- Stand for a water cooler at the edge of a vehicle's deck.
- Datum: x from the cooler's left end, y from its centre line and positive toward the middle of the deck, z from the deck.
- The cooler block is 494 × 176 mm, with its underside at z = 60. It has M6 threads there at x = 60 and 434, y = -30 and 50. Pipe headers extend it to x = 626. Its fan hangs on the inner side, out to y = 180 and down to z = 110.
- The deck has M8 threads at y = 106, x = 15, 250, 430 and 610. Its outer edge is at y = -80, and nothing may be bolted along that side.
- Load: 55 kg with the fan, with its centre at y = 15 and z = 336, and sideways jolts of 0.5 g.
- Damp air and spray.
- One per vehicle, five a year.

One folded sheet does the job: a top, two legs and two feet, 626 mm long and 3 mm thick. The inner foot turns outward, so its four M8 bolts can be reached from above before the fan is fitted. The outer leg stands 2 mm from the deck's edge, so its foot has to turn inward. It only rests there.

The worst jolt throws the cooler toward the bolted side and lifts the free foot. The moment is 270 N × 336 mm, less 540 N × 73 mm from the weight, or 51 N m. Over the whole length of the inner leg this makes 55 MPa.

The profile is open below, so the four M6 screws go up into the cooler on the bench before it is set on the deck. Pre-galvanised sheet needs no paint after cutting and folding.

The model, in build123d:

```python
"""Cooler base."""

from build123d import *

M3 = 3
M4 = 4
M5 = 5
M6 = 6
M8 = 8
M10 = 10
M12 = 12
CLEAR = {M3: 3.4, M4: 4.5, M5: 5.5, M6: 6.6, M8: 9, M10: 11, M12: 13.5}


def grid(xs, ys):
    return [(x, y) for x in xs for y in ys]


COIL = (494, 176, 553)
COOLER_BASE_H = 60
COOLER_BASE_T = 3
COIL_SCREWS = grid((60, 434), (-30, 50))
COOLER_BOLTS = grid((15, 250, 430, 610), [COIL[1] / 2 + 18])
HEADER_L = 132
CUT = Mode.SUBTRACT


def boss(d, z0, z1, spots=((0, 0),), plane=Plane.XY, mode=Mode.ADD):
    """Round features from z0 to z1, at spots of the plane."""
    with Locations(*[plane.location * Pos(x, y, (z0 + z1) / 2) for x, y in spots]):
        Cylinder(d / 2, abs(z1 - z0), mode=mode)


def drill(d, z0, z1, spots=((0, 0),), plane=Plane.XY):
    boss(d, z0, z1, spots, plane, CUT)


def fold(plane, path, t, radius, start, end):
    """Sheet of thickness t that lies left of the path, folded with that inside radius, from start to end along the plane's normal."""
    path = [Vector(*p) for p in path]
    ways = [(b - a).normalized() for a, b in zip(path, path[1:])]
    lefts = [Vector(-w.Y, w.X) for w in ways]
    other = [p + (a + b) * (t / (1 + a.dot(b))) for p, a, b in zip(path, lefts[:1] + lefts, lefts + lefts[-1:])]
    with BuildSketch(plane.offset(start)) as section:
        Polygon(*[(p.X, p.Y) for p in path + other[::-1]], align=None)
        for k in range(1, len(path) - 1):
            outer, inner = (path[k], other[k]) if ways[k - 1].cross(ways[k]).Z > 0 else (other[k], path[k])
            fillet(section.vertices().sort_by_distance(inner)[0], radius)
            fillet(section.vertices().sort_by_distance(outer)[0], radius + t)
    extrude(section.sketch, end - start, dir=plane.z_dir)


near, far = -COIL[1] / 2 + 10, COIL[1] / 2
with BuildPart() as base:
    path = [(far + 32, COOLER_BASE_T), (far, COOLER_BASE_T), (far, COOLER_BASE_H), (near, COOLER_BASE_H), (near, 0), (near + 24, 0)]
    fold(Plane.YZ, path, COOLER_BASE_T, COOLER_BASE_T, 0, COIL[0] + HEADER_L)
    drill(CLEAR[M6], COOLER_BASE_H - COOLER_BASE_T, COOLER_BASE_H, COIL_SCREWS)
    drill(CLEAR[M8], 0, COOLER_BASE_T, COOLER_BOLTS)

result = base.part
```
